The fixed core of an outrunner motor on a spraying drone: it holds the wound stator outside and the shaft's bearings inside. Datum is its mounting face, z 0, on the motor's axis; sizes in mm.

Below is a flat deck with M3 clearance holes on a 19.5 radius, at 45° to the arm. The stator has a 55 bore and sits from z 5 to 25; its coil ends hang 2.3 lower, between radii 29 and 39. Two bearings, 24 outside and 6 wide, sit at z 0 to 6 and 19 to 25 with a loose spacer between them. The shaft has a 15 mm shoulder just above the upper one. The rotating bell passes overhead at z 28.

The propeller pulls the shaft, and through it both outer rings, upward with 150 N. The stator reacts 5.2 N m. Cooling air arrives from the side, below the stator, and has to get up past its inside, since the magnet gap is only 0.3. For the same reason stator and shaft must run true. 6,000 a year.

With a 0.3 mm magnet gap, the stator's seat and the bearings' bore must share one axis. I turn the part from 6061-T6 bar and finish both in the same clamping. Aluminium also leads the winding's heat down to the deck.

The 24 mm bore is open below and ends in a lip of 21.5 mm bore at z 25. Bearings and spacer go in from underneath, and the lip takes the 150 N directly, without a retaining ring. The shaft's 15 mm shoulder passes through it.

The stator is bonded on a seat 12 mm long, above a small flange that sets its height. At 5.2 N m the bond sees only about 0.09 MPa. Above the seat the part narrows to a 30 mm hub.

Eight 10 mm holes on a 20.5 mm radius carry the air. They reach out to 25.5 mm, while the foot's radius is 23 mm, so they open through its side just where the air arrives. They leave 3.5 mm round the bearings and keep clear of the four M3 threads.

The model, in CadQuery:

```python
"""Stator carrier. The mounting face, the brief's z 0, lies at z = 12 here."""

import cadquery as cq

POD_TOP = 12
CARRIER_SCREW_R = 19.5
BEARING_D = 24
STATOR_BORE = 55
STATOR_Z = 17
STATOR_H = 20
CARRIER_D = 46
CARRIER_HUB = 30
STATOR_SEAT_L = 12
LIP_D = 21.5
AIR_HOLE_D = 10
AIR_HOLE_R = 20.5
AIR_HOLE_SPREAD = 17


def tapped(d, deep):
    """A tapped hole from the origin up: thread, core and drill point."""
    core = {3: 2.5, 4: 3.3}[d]
    end = deep + 1.5
    tip = end + 0.27 * core
    profile = [(0, 0), (d / 2, 0), (d / 2, deep), (core / 2, deep), (core / 2, end), (0.05 * core, tip), (0, tip)]
    return cq.Workplane("XZ").polyline(profile).close().revolve(360, (0, 0, 0), (0, 1, 0))


STATOR_TOP = STATOR_Z + STATOR_H
STATOR_SEAT, BEARING_SEAT = STATOR_BORE / 2 - 0.02, BEARING_D / 2 - 0.005  # 24 M7 for two 6901, which go in with retaining compound
CARRIER_FOOT = [(CARRIER_D / 2, POD_TOP), (CARRIER_D / 2, STATOR_Z - 1)]
CARRIER_OUTSIDE = [
    (STATOR_BORE / 2 + 1, STATOR_Z - 1),
    (STATOR_BORE / 2 + 1, STATOR_Z),
    (STATOR_SEAT, STATOR_Z),
    (STATOR_SEAT, STATOR_Z + STATOR_SEAT_L - 0.5),
    (STATOR_SEAT - 0.5, STATOR_Z + STATOR_SEAT_L),
    (CARRIER_HUB / 2, STATOR_Z + STATOR_SEAT_L),
    (CARRIER_HUB / 2, STATOR_TOP + 1),
    (CARRIER_HUB / 2 - 0.5, STATOR_TOP + 1.5),
]
CARRIER_INSIDE = [
    (LIP_D / 2, STATOR_TOP + 1.5),
    (LIP_D / 2, STATOR_TOP),
    (BEARING_SEAT, STATOR_TOP),
    (BEARING_SEAT, POD_TOP + 0.5),
    (BEARING_SEAT + 0.5, POD_TOP),
]

carrier = (
    cq.Workplane("XZ")
    .polyline([*CARRIER_FOOT, *CARRIER_OUTSIDE, *CARRIER_INSIDE])
    .close()
    .revolve(360, (0, 0, 0), (0, 1, 0))
)

screw_hole = tapped(3, 9).val()
carrier = carrier.cut(
    cq.Workplane("XY", origin=(0, 0, POD_TOP))
    .polarArray(CARRIER_SCREW_R, 45, 360, 4)
    .eachpoint(lambda loc: screw_hole.moved(loc), useLocalCoordinates=True)
)

for s in (1, -1):
    carrier = carrier.cut(
        cq.Workplane("XY", origin=(0, 0, STATOR_Z + STATOR_SEAT_L))
        .polarArray(AIR_HOLE_R, s * AIR_HOLE_SPREAD, 360, 4)
        .circle(AIR_HOLE_D / 2)
        .extrude(-STATOR_H)
    )

result = carrier
```
